Design the first gear of a servo's train, fixed to a motor shaft of 1.5 mm whose knurl measures 1.58 mm over its crests. It drives a 46-tooth aluminium wheel of module 0.3, 20° pressure angle and profile shift -0.45, at 8.4 mm centres. Above the motor's mounting face, the wheel's teeth lie from 2.5 to 3.7 mm and a fixed roof begins at 4.25 mm. The motor stalls at 7 mN m and runs up to 29,300 rpm, greased. The reduction is to be 4.6 : 1. 30,000 a year.

4.6 : 1 against 46 teeth means ten teeth. So few would be undercut by a standard hob, so the profile is shifted by +0.45, which matches the wheel's -0.45 and keeps the centres at 8.4 mm.

The tooth load is small, 7 mN m over a 1.5 mm pitch radius or 4.7 N, so brass is strong enough and cuts quickly: turned, drilled and hobbed from bar. The tips measure 3.87 mm and the roots 2.52 mm, which leaves 0.5 mm of wall round the 1.5 mm bore. The shaft's knurl bites 0.04 mm a side into that wall.

The face is 2.0 mm long. Set 2.0 mm above the motor's face, it overlaps the 1.2 mm wheel at both ends and stays 0.25 mm under the roof. The teeth are chamfered by 0.3 mm at the free end.

CAD program (build123d, mm):

```python
"""Motor pinion. z = 0 is its lower end, 2.0 above the motor's mounting face; the free end points up.

The gear's own z, 22.4, is the height of that lower end above the servo's base and does not shape the part.
"""

import math
from collections import namedtuple
from build123d import *

Gear = namedtuple("Gear", "module teeth shift z face thin")
PRESSURE_ANGLE = 20
MOTOR_PINION = Gear(0.3, 10, 0.45, 22.4, 2.0, 0.015)
LEAD_IN = 0.3


def tip_d(gear):
    return gear.module * (gear.teeth + 2 + 2 * gear.shift)


def root_d(gear):
    return tip_d(gear) - 4.5 * gear.module


MOTOR_SHAFT = 1.5


def tooth_gaps(gear):
    """What the hob takes away round a spur gear's involute teeth; one tooth points along +x."""
    pressure, pitch_r = math.radians(PRESSURE_ANGLE), gear.module * gear.teeth / 2
    base_r, root_r, tip_r = pitch_r * math.cos(pressure), root_d(gear) / 2, tip_d(gear) / 2 + 0.01
    thick = gear.module * (math.pi / 2 + 2 * gear.shift * math.tan(pressure)) - gear.thin

    def flank(r, side, tooth=0):
        roll = math.acos(min(base_r / r, 1))
        half = thick / (2 * pitch_r) + math.tan(pressure) - pressure - math.tan(roll) + roll
        angle = 2 * math.pi * tooth / gear.teeth + side * half
        return r * math.cos(angle), r * math.sin(angle)

    start = max(base_r, root_r)
    with BuildLine() as pitch:
        for side in (-1, 1):
            ThreePointArc(*[flank(r, side) for r in (start, start + 0.45 * (tip_r - start), tip_r)])
            if start > root_r:
                Line(flank(root_r, side), flank(start, side))
        Line(flank(tip_r, -1), flank(tip_r, 1))
        Line(flank(root_r, 1), flank(root_r, -1, 1))
    teeth = Wire([edge.rotate(Axis.Z, 360 * k / gear.teeth) for k in range(gear.teeth) for edge in pitch.edges()])
    return Face(Wire.make_circle(tip_r + gear.module), [teeth])


def turned(profile):
    """A blank turned about z from its half section of (radius, z) corners."""
    with BuildPart() as blank:
        with BuildSketch(Plane.XZ):
            Polygon(*profile, align=None)
        revolve(axis=Axis.Z)
    return blank.part


def spur_gear(gear, profile):
    """A turned blank with its teeth cut from z = 0 up."""
    blank, gaps = turned(profile), tooth_gaps(gear)
    with BuildPart() as wheel:
        add(blank)
        extrude(gaps, amount=gear.face, dir=(0, 0, 1), mode=Mode.SUBTRACT)
    return wheel.part


bore, tip, face = MOTOR_SHAFT / 2, tip_d(MOTOR_PINION) / 2, MOTOR_PINION.face

result = spur_gear(MOTOR_PINION, [(bore, 0), (tip, 0), (tip, face - LEAD_IN), (tip - LEAD_IN, face), (bore, face)])
```
